Design one upright cheek of a drone's camera mount; the same part must serve left and right. Datum is the tilt axis, x aft, y toward the lower deck, in mm.

The upper deck's inner face is at y -19. It is 2 thick, with an 8.2 x 2.2 slot centred at x 11. The lower deck's face is at y 16, with a pocket of that size, 2.5 deep, at x 38. Screws draw the decks to 35 apart. A soft block lies between the cheek and the lower deck as far as x 28: its face toward the cheek is at y 13, and a slot through it at x -2.5 takes a tab 4 long. In the cheek's plane the lower deck starts at about x 21; ahead of x 11.5 the block is 4 thick, out to y 17.

The camera bracket has a 3.9 spigot, 1.7 long, on the axis and an M2 clamp screw 7 behind it. It swings 45 degrees, moving that screw toward +y, and must stop at both ends. A knock puts 0.9 N m on each cheek. Yearly need: 800.

Everything here lies in one plane, so I rout the cheek from 2 mm carbon-epoxy sheet. A flat part fits either side unchanged. The sheet enters the 2.2 mm slots freely and is thicker than the 1.7 mm spigot, so the pivot screw clamps the plate and not the spigot.

The shoulders are 35.1 mm apart, 0.1 mm more than the deck gap, so the deck screws pinch the cheek. An 8 mm tab enters each deck. Round reliefs at the tabs' roots let the shoulders seat, and rounded tips lead them in. Toward the front, the edge facing the lower deck steps back to y 13.3, which presses 0.3 mm into the soft block, and a 4 mm tab enters its slot.

The pivot hole is 4 mm. A 2.2 mm arc slot on a 7 mm radius gives the 45 degrees, and its ends are the stops. At 0.9 N m the screw bears with 900 / 7 = 129 N, about 32 MPa on the sheet.

CAD program (FreeCAD, mm):

```python
"""Camera side plate."""

import math

import FreeCAD as App
import Part
from FreeCAD import Vector

TOP_T = 2
SIDE_T = 2
EDGE_BREAK = 0.3
M2_CLEAR = 2.2
SQUEEZE = 0.3  # the decks press the nose block together by so much
DECK_GAP = 35
TILT_X, TILT_H = -173, 19  # X from the frame's centre, H from the upper deck; the part itself is drawn from the tilt axis
TILT_RANGE, CLAMP_R = 45, 7
PIVOT_HOLE = 4
NOSE_STEP_H = 1
NOSE_BACK_X, NOSE_ROOF_T = -145, 3
NOSE_ROOF_Z = DECK_GAP - NOSE_ROOF_T
SIDE_FRONT, SIDE_BACK, SIDE_KNEE, SIDE_RAKE = -4.5, 48, -1, 6.5
SIDE_NIP = 0.1  # it stands so much taller than the deck gap, so that the deck screws clamp it between the decks
ROOF_TAB_L, TAB_L, TAB_RELIEF_R, TAB_LEAD = 4, 8, 1.2, 0.5
TOP_TAB_X = 11
MIDDLE_TAB_X = 38
MIDDLE_TAB_H = 2.2


def rounded(corners):
    """A face through the corners (x, y, radius)."""
    points = [Vector(x, y, 0) for x, y, _ in corners]
    bends = []
    for i, (_, _, radius) in enumerate(corners):
        point = points[i]
        back = (points[i - 1] - point).normalize()
        ahead = (points[(i + 1) % len(points)] - point).normalize()
        half = back.getAngle(ahead) / 2
        setback = radius / math.tan(half)
        middle = point + (back + ahead).normalize() * (radius / math.sin(half) - radius)
        bends.append((point + back * setback, middle, point + ahead * setback))
    edges = []
    for i, (start, middle, end) in enumerate(bends):
        edges.append(Part.LineSegment(bends[i - 1][2], start).toShape())
        if corners[i][2]:
            edges.append(Part.Arc(start, middle, end).toShape())
    return Part.Face(Part.Wire(edges))


def polar(radius, angle):
    """The point at a radius and an angle in degrees."""
    return Vector(radius * math.cos(math.radians(angle)), radius * math.sin(math.radians(angle)), 0)


def hole(x, y, radius):
    """A cutter right through the plate."""
    return Part.makeCylinder(radius, 3 * SIDE_T, Vector(x, y, -SIDE_T))


foot, deck = -TILT_H - SIDE_NIP / 2, DECK_GAP - TILT_H + SIDE_NIP / 2
under_roof, roof_tab_x = NOSE_ROOF_Z + SQUEEZE - TILT_H, SIDE_FRONT + ROOF_TAB_L
step_x, top_tip, middle_tip = NOSE_BACK_X - TILT_X + TAB_LEAD, -TILT_H - TOP_T, deck + MIDDLE_TAB_H
(top_0, top_1), (middle_0, middle_1) = ((x - TAB_L / 2, x + TAB_L / 2) for x in (TOP_TAB_X, MIDDLE_TAB_X))
outline = rounded([
    (SIDE_FRONT, SIDE_KNEE, 5), (SIDE_FRONT + SIDE_RAKE, foot, 2),
    (top_0, foot, 0), (top_0, top_tip, TAB_LEAD), (top_1, top_tip, TAB_LEAD), (top_1, foot, 0),
    (SIDE_BACK, foot, 1), (SIDE_BACK, deck, 1),
    (middle_1, deck, 0), (middle_1, middle_tip, TAB_LEAD), (middle_0, middle_tip, TAB_LEAD), (middle_0, deck, 0),
    (step_x, deck, 0.5), (step_x, under_roof, TAB_RELIEF_R),
    (roof_tab_x, under_roof, 0), (roof_tab_x, deck + NOSE_STEP_H, TAB_LEAD), (SIDE_FRONT, deck + NOSE_STEP_H, TAB_LEAD),
])
plate = outline.extrude(Vector(0, 0, SIDE_T))
for x, y in (
    (top_0 - TAB_RELIEF_R, foot), (top_1 + TAB_RELIEF_R, foot),
    (middle_0 - TAB_RELIEF_R, deck), (middle_1 + TAB_RELIEF_R, deck),
    (roof_tab_x + TAB_RELIEF_R, under_roof),
):
    plate = plate.cut(hole(x, y, TAB_RELIEF_R))
plate = plate.cut(hole(0, 0, PIVOT_HOLE / 2)).removeSplitter()
plate = plate.makeChamfer(EDGE_BREAK, [e for e in plate.Edges if e.BoundBox.ZLength < SIDE_T / 2])

slot_r = M2_CLEAR / 2
inner, outer = CLAMP_R - slot_r, CLAMP_R + slot_r
sweep_of_clamp = Part.Wire([
    Part.Arc(polar(outer, 0), polar(outer, TILT_RANGE / 2), polar(outer, TILT_RANGE)).toShape(),
    Part.Arc(polar(outer, TILT_RANGE), polar(CLAMP_R, TILT_RANGE) + polar(slot_r, TILT_RANGE + 90), polar(inner, TILT_RANGE)).toShape(),
    Part.Arc(polar(inner, TILT_RANGE), polar(inner, TILT_RANGE / 2), polar(inner, 0)).toShape(),
    Part.Arc(polar(inner, 0), polar(CLAMP_R, 0) + polar(slot_r, -90), polar(outer, 0)).toShape(),
])
plate = plate.cut(Part.Face(sweep_of_clamp).extrude(Vector(0, 0, SIDE_T)))

result = plate
Part.show(result)
```
